- Bottom and long sides of a generator's diesel tank, to hold at least 520 L.
- Datum: x from the tub's front end, y from its centre line, z from its underside.
- Below: two fork tunnels with flat tops, 220 mm wide, at z = 0, centred on x = 790 and 1,790.
- Room: x = -10 to 2,330, y = ±665, z up to 220 including the lid.
- Four hanging lugs, 230 mm long, are welded to the sides at y = ±640, centred on x = 350 and 1,925, from z = 148 up.
- The lid and two end plates are 3 mm thick. The ends stand 6 mm inside the tub's ends; filling stops 9 mm below the lid.
- Three cross baffles are welded to the bottom at x = 555, 1,110 and 1,665.
- A drain boss with an M24 thread sits under (2,260, 0).
- Load: 4.8 kN of fuel, sloshing in transport. Yearly need: 200.

Leaks start at seams, so bottom and sides are one sheet with two bends, and no weld runs along the long lower edges. The blank is about 1.70 x 2.32 m of 3 mm S235, laser cut and folded.

Outside it measures 1,280 x 2,320 mm, with sides 209 mm high; the lid brings that to 212 mm in the 220 mm room. Inside, to the filling level, 2,302 x 1,274 x 197 mm is 578 L before the baffles are taken off.

The baffles split the bottom into bays of up to 643 mm. Under 0.2 m of diesel, 1.65 kPa, the sheet sees 0.5 x 0.00165 x 643² / 3² = 38 N/mm², so 3 mm is ample, and it is thick enough for tight welds. The open ends run 6 mm past the end plates, which leaves a ledge for their fillet welds.

The drain hole is 26 mm, clear of the M24 thread. The welded tank is leak tested, then painted outside only.

The part in OpenSCAD (millimetres):

```openscad
// Tank tub.

$fn = 96;

TANK_X0 = 840;
TANK_L = 2320;
TANK_HALF = 640;
TANK_H = 212;
TANK_T = 3;
TANK_DRAIN_AT = [3100, 0];
BOSS_THREAD = 24;

top = TANK_H - TANK_T;
bend_inner = TANK_T;
bend_outer = bend_inner + TANK_T;
eps = 0.01;

// A trough's filled section, its lower corners rounded about the centres of the bends.
module trough(radius, height) {
    half = TANK_HALF - bend_outer;
    hull() {
        for (side = [-1, 1])
            translate([side * half, bend_outer])
                circle(radius);
        translate([-half - radius, bend_outer])
            square([2 * (half + radius), height - bend_outer]);
    }
}

// The section of the folded sheet, open at the top.
module section() {
    difference() {
        trough(bend_outer, top);
        trough(bend_inner, top + eps);
    }
}

difference() {
    rotate([90, 0, 90])
        linear_extrude(TANK_L)
            section();

    translate([TANK_DRAIN_AT[0] - TANK_X0, TANK_DRAIN_AT[1], -eps])
        cylinder(d = BOSS_THREAD + 2, h = TANK_T + 2 * eps);
}
```
